- Guides and seals the plunger of a foot-operated oil pump, and screws into its valve block.
- Block face is the datum. Port: M24 x 1.5, tapped 13 mm deep, 16 mm deep in all. A copper washer 24 x 30 x 2 mm seals on the face.
- Plunger: hard-chromed, 15.95 mm diameter, moving 24.6 mm.
- Seals, bought: a U-cup 16 x 22 x 4 mm and a wiper 16 x 22 x 3.6 mm, both running on the plunger.
- A return spring with a 32 mm inside diameter surrounds the part. Its cap comes within 68 mm of the datum.
- Pressure: up to 207 bar. Dust and grit outside.
- 1,500 a year.

The seals run on the plunger's chrome, so the barrel needs grooves near its mouth and a plain 16 mm guide bore, not a honed one. It is turned from C45 bar and zinc plated.

From the outer end the bore has a 19 mm relief, a 4 mm groove for the wiper, 7.5 mm of guide, a 4.5 mm groove for the U-cup and then guide to the far end. Grit meets the wiper first.

The outside is 30 mm in diameter, which matches the washer and clears the spring by 1 mm all round. At the cup's groove the wall is 4 mm, and 207 bar gives a hoop stress of about 69 MPa. The body is 62.5 mm long and stands 64.5 mm off the block with its washer, clear of the spring's cap. Behind its shoulder are a 2 mm thread relief and 10 mm of thread. Two flats, 27 mm across, take a spanner at the mouth.

The part in CadQuery (millimetres):

```python
"""Pump barrel. Its mouth is at z = 0 and its thread points up; the block face, the brief's datum, is at z = 64.5, a washer's thickness above the shoulder."""

import cadquery as cq

EDGE = 0.5
PLUNGER_D = 16
BARREL_THREAD = 24
BARREL_OUT = 62.5
BARREL_FLATS = (27, 12)  # across, long
PLUNGER_CUP = (PLUNGER_D, PLUNGER_D + 6, 4, 4.5)
PLUNGER_WIPER = (PLUNGER_D, PLUNGER_D + 6, 3.6, 4)
BARREL = [(30, BARREL_OUT), (BARREL_THREAD - 2, 2), (BARREL_THREAD, 10)]
BARREL_BORE = [(PLUNGER_D + 3, 1.5), PLUNGER_WIPER[1::2], (PLUNGER_D, 7.5), PLUNGER_CUP[1::2], (PLUNGER_D, BARREL_OUT - 5.5)]


def contour(steps):
    """The (radius, z) corners of a row of diameters."""
    points, z = [], 0
    for d, length in steps:
        points += [(d / 2, z), (d / 2, z + length)]
        z += length
    return points


def turned(steps, bore, edge=EDGE):
    """A round piece along z, chamfered at its ends; bore is a row of diameters."""
    return (
        cq.Workplane("XZ")
        .polyline(contour(steps) + contour(bore)[::-1])
        .close()
        .revolve(360, (0, 0, 0), (0, 1, 0))
        .faces("<Z or >Z")
        .edges()
        .chamfer(edge)
    )


def flats(across, length):
    """The cutters for two flats on the lower end."""
    return cq.Workplane("XY").pushPoints([(0, -(across + 10) / 2), (0, (across + 10) / 2)]).box(40, 10, 2 * length)


barrel = turned(BARREL, BARREL_BORE).cut(flats(*BARREL_FLATS))

result = barrel
```
